The rear end of a toy air pump needs a part that guides the pump's rod and stops it at the end of the pull. Take x = 0 at the end face of the pump tube, which is 40 mm outside and 36 mm bore, with x positive to the rear. A bulkhead in the shell stands at x = 2.6 and takes the thrust.

The rod is a 26 mm ABS tube that slides 150 mm and turns. A 30 mm collar on it must be stopped at x = -12. At that point the piston supports the rod 104 mm in front of x = 0, and a child may press 110 N sideways on the handle 215 mm behind it, or pull with 110 N. Air behind the piston has to get in and out here. We build 50,000 pumps a year.

The sideways press is the worst load. Levered about the piston it becomes 110 x 319 / 106 = 331 N on the guide. Over a bore 14 mm long that averages 0.9 MPa on the rod, though the edge will see more. Acetal runs dry against the ABS rod.

A 40 mm flange, 2 mm thick, sits between the tube's end and the bulkhead. From it an 8 mm plug of 35.6 mm centres the part in the tube, and an inner sleeve reaches forward to x = -12, where its end face meets the collar. Plug and sleeve are separate 1.5 mm walls, so there is no thick section to sink.

The bore is 26.4 mm at its tightest. The gap round the rod, about 16 mm², lets the pump breathe, so I fit no seal. Bore, sleeve and plug are drafted for a simple two-plate mould parted at the flange.

CAD program (CadQuery, mm):

```python
"""Guide cap. Plugs the cylinder's rear end; the room behind the piston breathes round the rod, so this end has no seal"""

from math import radians, tan
import cadquery as cq

WALL = 2
CORE_DRAFT = 0.6
PLAY = 0.2
ROOT_R = 0.6
CYLINDER_D = 40
BORE = 36
ROD_D = 26
GUIDE_L = 14
GUIDE_PLUG_L = 8
GUIDE_WALL = 1.5
CYLINDER_PLUG_D = BORE - 2 * PLAY


def taper(length, angle=CORE_DRAFT):
    """What a diameter gains by its draft."""
    return 2 * length * tan(radians(angle))


plug, hole, tip = CYLINDER_PLUG_D, ROD_D + 2 * PLAY, WALL - GUIDE_L
sleeve, cored = hole + 2 * GUIDE_WALL, plug - 2 * GUIDE_WALL

# Corners are (x, diameter)
outline = [
    (WALL, hole),
    (WALL, CYLINDER_D),
    (0, CYLINDER_D),
    (0, plug),
    (-GUIDE_PLUG_L, plug - taper(GUIDE_PLUG_L)),
    (-GUIDE_PLUG_L, cored + taper(GUIDE_PLUG_L)),
    (0, cored),
    (0, sleeve + taper(GUIDE_L)),
    (tip, sleeve),
    (tip, hole + taper(GUIDE_L)),
]
points = [(x, d / 2) for x, d in outline]

# The two corners at the root of the groove between plug and sleeve
roots = cq.selectors.BoxSelector((-0.1, sleeve / 2, -1), (0.1, cored / 2 + 0.1, 1))
section = cq.Sketch().polygon(points + points[:1]).vertices(roots).fillet(ROOT_R).reset()

result = cq.Workplane("XY").placeSketch(section).revolve(360, (0, 0, 0), (1, 0, 0))
```
